- Carries heat from a chip's lid to the flat underside of a shared heat sink.
- The same pad must serve three chips: one lid 20 x 20 mm, two lids 22 x 22 mm.
- Closed gap between lid and sink: 0.8 mm nominal. The sink may tilt, which changes the gap by about 0.1 mm from one side of a lid to the other.
- Clamping force: 29 to 37 N on each pad, held by springs.
- Heat: up to 8.5 W per chip, with at most 5 K lost across the pad.
- It is fitted to the sink first, then carried upside down onto the chips.
- Chips may reach 105 °C; dry server air.
- 150,000 a year, three to a card.

A gap that varies across the lid rules out grease or a hard shim, so this is a soft silicone gap filler. It is 1 mm stock, squeezed to 0.8 mm. A 0.1 mm tilt moves the squeeze only between about 15 and 25%, so the whole face stays in contact.

The outline is 20 x 20 mm, the size of the smallest lid, so one pad fits all three chips. At 5 W/mK its resistance is 0.8 mm / (5 W/mK x 400 mm²) = 0.4 K/W, which loses 3.4 K at 8.5 W. A 3 W/mK grade would lose 5.7 K and miss the limit.

Adhesive on one face holds the pad to the sink while it is turned over. A steel-rule die cuts the plain square from sheet, with 1 mm corner radii. How far the filler yields under 29 to 37 N has to be measured on the chosen grade.

CAD program (FreeCAD, mm):

```python
"""Thermal pad."""

import FreeCAD as App
import Part
from FreeCAD import Vector

PAD_W = 20
PAD_R = 1
PAD_T = 1

pad = Part.makeBox(PAD_W, PAD_W, PAD_T, Vector(-PAD_W / 2, -PAD_W / 2, 0))
corners = [
    e for e in pad.Edges
    if abs(e.Vertexes[0].Z - e.Vertexes[1].Z) > PAD_T / 2
]
result = pad.makeFillet(PAD_R, corners)

Part.show(result)
```
